- Drip pan under four reagent bottles in a laboratory cabinet. It must hold the 4 litres of any one bottle that leaks, and let a sensor outside it notice.
- Sizes in mm: x from mid-width, y forward from the partition behind the pan, z up from the cabinet floor on which it stands.
- Leaks fall through slots in the bottle trays, within x ±205, y 21 to 219.
- Overhead: trays at z 60, and a cross rail at y 235 to 265 that comes down to z 48.
- The pan goes in and out through the front, between flanges at x ±229. Front limit: y 285.
- A drain hose, 11 thick, runs down beside the pan at x 232, y 120. Its grommet in the floor is 20 across and stands 2 high.
- Capacitive sensor on the partition: 24 across, x 0, z 16, standing out to y 10. It reads through the pan's wall, which should pass within 3 of it.
- Contents: water, buffers, ethanol mixtures or dewaxing oil, at room temperature; about 40 N when it has caught a bottle.
- 250 a year.

Four litres have to fit under a rail only 48 mm above the floor, so the pan uses nearly all the width and depth there is: 448 x 282 mm and 45 mm high. Inside, about 422 x 256 x 42.8 mm hold 4.6 litres. It slides in with 3 mm under the rail, 5 mm to the flange at each side and 2.5 mm to the drain hose.

I vacuum form it from 3 mm polypropylene, which stands buffers and ethanol, and oil for as long as a leak lasts. A hollow forming tool costs far less than an injection mould, which 250 a year would not repay. The walls lean 5 degrees to leave the tool, and the corners are round, 20 mm in plan and 8 mm at the floor, so that the sheet does not thin too much there. About 2.2 mm of wall remains.

A flat rim, 9 mm wide, stiffens the edge and serves as a grip. At the rear it reaches over the sensor, so the wall passes about 2 mm in front of it. Plastic lets a capacitive sensor read through; a metal pan would screen the liquid.

The part in CadQuery (millimetres):

```python
"""Bottle pan. The origin is the middle of its underside, 142 in front of the partition."""

import math
import cadquery as cq

PAN_D, PAN_H, PAN_RIM, PAN_WALL, PAN_DRAFT = 282, 45, 9, 2.2, 5  # the pan slides in under the bottle trays and holds a whole bottle
BOTTLE_PAN_W = 448


def pan_form(width, inset=0):
    """The room above a pan's underside, less inset all round."""
    step = inset * math.tan(math.radians(45 - PAN_DRAFT / 2))
    rim = PAN_H - PAN_WALL + inset
    opening = (
        cq.Sketch()
        .rect(width - 2 * (PAN_RIM + step), PAN_D - 2 * (PAN_RIM + step))
        .vertices()
        .fillet(20 - step)
    )
    above = (
        cq.Workplane("XY", origin=(0, 0, rim))
        .rect(width + 40, PAN_D + 40)
        .extrude(PAN_H + 10 - rim)
    )
    rim_edges = cq.selectors.BoxSelector(
        (-width / 2, -PAN_D / 2, rim - 0.1), (width / 2, PAN_D / 2, rim + 0.1)
    )
    return (
        cq.Workplane("XY", origin=(0, 0, rim))
        .placeSketch(opening)
        .extrude(PAN_WALL - PAN_H, taper=PAN_DRAFT)
        .union(above)
        .faces("<Z")
        .edges()
        .fillet(8 - inset)
        .edges(rim_edges)
        .fillet(3 + inset)
    )


width = BOTTLE_PAN_W

result = (
    cq.Workplane("XY")
    .box(width, PAN_D, PAN_H + 1, centered=(True, True, False))
    .intersect(pan_form(width))
    .cut(pan_form(width, PAN_WALL))
)
```
